This is the axle of the middle joint in a long clear mechanical finger. The outer link is a fork of two 2 mm plates, 17.4 mm over their outer faces, with 4 mm reamed holes, chamfered 0.3 mm on both faces. Between them turns the inner link's bearing, 13 mm long with a 4 mm bore, through up to 110° and without oil. One outer face of the fork is the datum; the pin goes in from there, and both outer faces are free for a low head or end. A knock on the fingertip puts about 91 N across the joint, and a finger that springs open puts more. The camera sees the joint closely, so no dark or metal part may show. The joint is never reopened. A hundred are wanted each year.

A steel pin would show, and the joint takes blows, so the pin is clear polycarbonate, which is tougher than acrylic. It is turned from rod, shank first, and parted off at the head.

The shank is 3.9 mm: 0.1 mm of running play in the 4 mm bearing, and the same gap for cement in the fork. With 91 N shared by two sections of 11.9 mm², the shear is 3.8 MPa. In each fork plate 45 N bears on 3.9 × 1.4 mm between the hole's chamfers, or 8 MPa. Bending counts for more. With the load spread evenly over the 13 mm bearing, and the fork plates 15.4 mm apart at their middles, the moment is 45.5 × (7.7 − 3.25) = 202 N·mm and the stress 35 MPa. Polycarbonate yields at about 60 MPa, so the pin starts to yield at about 155 N across the joint. Whether a finger that springs open stays below that is not known. Before the hundred are turned, a trial finger must spring open from a full fist many times, with this pin held by tape instead of cement, and the pin must come out straight.

It is 17.9 mm long under the head, so it stands 0.5 mm out of the far plate. Cement can then be put round both ends from outside, away from the bearing. The head is 6 mm across and only 1 mm high, enough to stop the pin at the right depth. Both ends have 0.3 mm chamfers.

The part in FreeCAD (millimetres):

```python
"""Middle pin. Its axis is z, from the middle of the fork's width: the datum face, under the head, is at z = 8.7, and the shank points towards -z."""

import FreeCAD as App
import Part
from FreeCAD import Vector

THIN = 2  # cast acrylic for link plates, palm and cuff
SHEET = 3  # cast acrylic for the frame and the cord guides
PIN_PLAY = 0.1  # off each pin and peg
LEAD_IN = 0.3  # chamfer on pins, rods and holes
MIDDLE_PIN, MIDDLE_GAP = 4, 0.6
TIP_GAP = 0.6
PIN_HEAD_RIM, PIN_HEAD_H, PIN_PROUD = 1, 1, 0.5  # each pin runs right through its fork, and is cemented at both ends from outside
TIP_W = SHEET + 2 * THIN
SECOND_W = TIP_W + 2 * (TIP_GAP + THIN)
FIRST_W = SECOND_W + 2 * (MIDDLE_GAP + THIN)

shank = (MIDDLE_PIN - PIN_PLAY, FIRST_W + PIN_PROUD)  # diameter, length
head = (MIDDLE_PIN + 2 * PIN_HEAD_RIM, PIN_HEAD_H)
datum = FIRST_W / 2
low, high = datum - shank[1], datum + head[1]

profile = Part.makePolygon([
    Vector(0, 0, low),
    Vector(shank[0] / 2 - LEAD_IN, 0, low),
    Vector(shank[0] / 2, 0, low + LEAD_IN),
    Vector(shank[0] / 2, 0, datum),
    Vector(head[0] / 2, 0, datum),
    Vector(head[0] / 2, 0, high - LEAD_IN),
    Vector(head[0] / 2 - LEAD_IN, 0, high),
    Vector(0, 0, high),
    Vector(0, 0, low),
])
pin = Part.Face(profile).revolve(Vector(0, 0, 0), Vector(0, 0, 1), 360)

result = pin
Part.show(result)
```
